Forty times a year we need the piece that joins a buoy's lifting eye to the tie rod below it. It stands on an ear of the stainless deck plate, which is 80 mm wide and has a 17.5 mm hole. An M16 tie rod comes up through this hole and ends 22 mm above the ear; it is tightened from below to 25 kN. From above comes a bought swivelling eye with an M16 shank, 24 mm long, and a round base of 32 mm that must seat fully. The buoy weighs 235 kg and hangs from two such eyes, but in a swell one may carry it all for a moment. Salt spray all year.

Rod and eye meet in one M16 thread right through a post turned from 316 bar. The two ends need 22 + 24 = 46 mm; the post is 48 mm high, so they stay 2 mm apart and the eye seats on the top face before it touches the rod. The rod's 22 mm of thread is 1.4 diameters.

The top is 32 mm across, like the eye's base. The foot widens to 42 mm. It carries the rod's 25 kN on 1,145 mm² round the hole, about 22 MPa, and gives the weld a wider ring.

The weld keeps the post from turning while the rod is tightened. The lift of up to 2.3 kN passes from eye to rod through the thread. Drilling and tapping follow the welding, so that the thread lies in line with the ear's hole.

The model, in CadQuery:

```python
"""Eye post."""

import cadquery as cq

TIE_D = 16
POST_D = 32
POST_FOOT_D = 42
POST_FOOT_H = 10
POST_H = 48


def half_section(*points):
    """A sketch of (radius, height) corners, to be revolved about Z."""
    return cq.Workplane("XZ").polyline(points).close()


bore, r, foot = TIE_D / 2, POST_D / 2, POST_FOOT_D / 2
post = half_section(
    (bore, 0), (foot, 0), (foot, POST_FOOT_H / 2), (r, POST_FOOT_H), (r, POST_H), (bore, POST_H)
).revolve(360, (0, 0, 0), (0, 1, 0))

result = post
```
